A pneumatic gripper takes thin plastic cups out of a mould by their inner wall, as the outside is freshly printed. Each of its two jaws needs a finger.

The cup's bore is 80 mm. The jaw's mounting face measures 22 mm in the direction of travel by 14 mm, with two M4 threads, 6.5 mm deep, 5 mm to each side of its centre along the travel. That centre stands 20 mm from the gripper's axis at mid stroke and moves 5 mm in or out. The finger may reach up to 60 mm above the face.

At full air pressure a jaw pushes outward with 140 N. The cup is still warm and marks easily. We need 1,600 fingers a year.

Only the tip should touch the cup, so I give the finger a lip that stands 2 mm proud of its blade, near the top of a 48 mm height. At mid stroke the lip is 20 + 19 = 39 mm from the axis. It meets the 40 mm radius just past that, and drawn in it leaves about 6 mm all round for entry. The top is sloped to lead in.

The L is milled from 6061 in one profile, 14 mm deep. A 7 mm foot takes two M4 × 12 screws, with 5 mm of thread in the jaw. The blade is 5 mm thick; 140 N at the lip bends its root with 140 × 36.5 / (14 × 5² / 6) = 88 MPa, a third of the yield stress.

The inner corner has a 3.2 mm radius, as large as the screw head beside it allows. Tumbling and anodising leave the lip smooth for warm plastic. A lip flat across its 14 mm would touch the round bore only with its two side edges, while its middle stands 40 - √(40² - 7²) = 0.6 mm off the wall, and those edges would mark the cup. So the lip's face is crowned to a 35 mm radius across its width, and its middle bears. Toward the sides the crown falls back 35 - √(35² - 7²) = 0.7 mm, a little more than the bore does, and the side edges are rounded to 1 mm. Both are milled from above, in the set-up that drills the foot.

The part in CadQuery (millimetres):

```python
"""Finger."""

import math
import cadquery as cq

CLEARANCE = {3: 3.4, 4: 4.5, 5: 5.5, 6: 6.6, 8: 9, 10: 11, 12: 14, 16: 18}
FINGER = (22, 14, 48, 7)

SIDES = (-1, 1)


def pair(centre, pitch):
    return [(centre[0] + side * pitch / 2, centre[1]) for side in SIDES]


FINGER_PITCH = 10
FINGER_BLADE, FINGER_HOOK = 6, (2, 6)
FINGER_CROWN = (35, 1)  # radius across the lip's face, and of its side edges


def finger_outline():
    """The fingers open inside a moulded cup, and their lips take it by its inner wall."""
    half, width, tall, foot = FINGER[0] / 2, *FINGER[1:]
    outer = half + FINGER_BLADE
    return (
        cq.Workplane("XZ")
        .polyline([
            (-half, 0), (outer, 0), (outer, tall - FINGER_HOOK[1] - 4),
            (outer + FINGER_HOOK[0] + 1, tall - 4),  # a ridge, which the crown cuts back to the lip
            (outer - 1, tall), (half + 1, tall), (half + 1, foot), (-half, foot),
        ])
        .close()
        .extrude(width, both=True)  # wider than the finger, which the plan trims
        .edges(cq.selectors.NearestToPointSelector((half + 1, 0, foot)))
        .fillet(3.2)
        .edges(cq.selectors.NearestToPointSelector((outer, 0, tall - FINGER_HOOK[1] - 4)))
        .fillet(6)
    )


def finger_plan():
    """The finger from above: its lip is rounder than the cup's bore, so that its middle bears and not its side edges."""
    reach, (crown, edge) = FINGER[0] / 2 + FINGER_BLADE + FINGER_HOOK[0], FINGER_CROWN
    y = FINGER[1] / 2
    corner = reach - crown + math.sqrt(crown**2 - y**2)
    return (
        cq.Workplane("XY", origin=(0, 0, -1))
        .moveTo(-reach - 1, -y)
        .lineTo(corner, -y)
        .threePointArc((reach, 0), (corner, y))
        .lineTo(-reach - 1, y)
        .close()
        .extrude(FINGER[2] + 2)
        .edges("|Z and (not <X)")
        .fillet(edge)
    )


finger = (
    finger_outline()
    .intersect(finger_plan())
    .copyWorkplane(cq.Workplane("XY", origin=(0, 0, FINGER[3])))
    .pushPoints(pair((0, 0), FINGER_PITCH))
    .hole(CLEARANCE[4])
)

result = finger
```
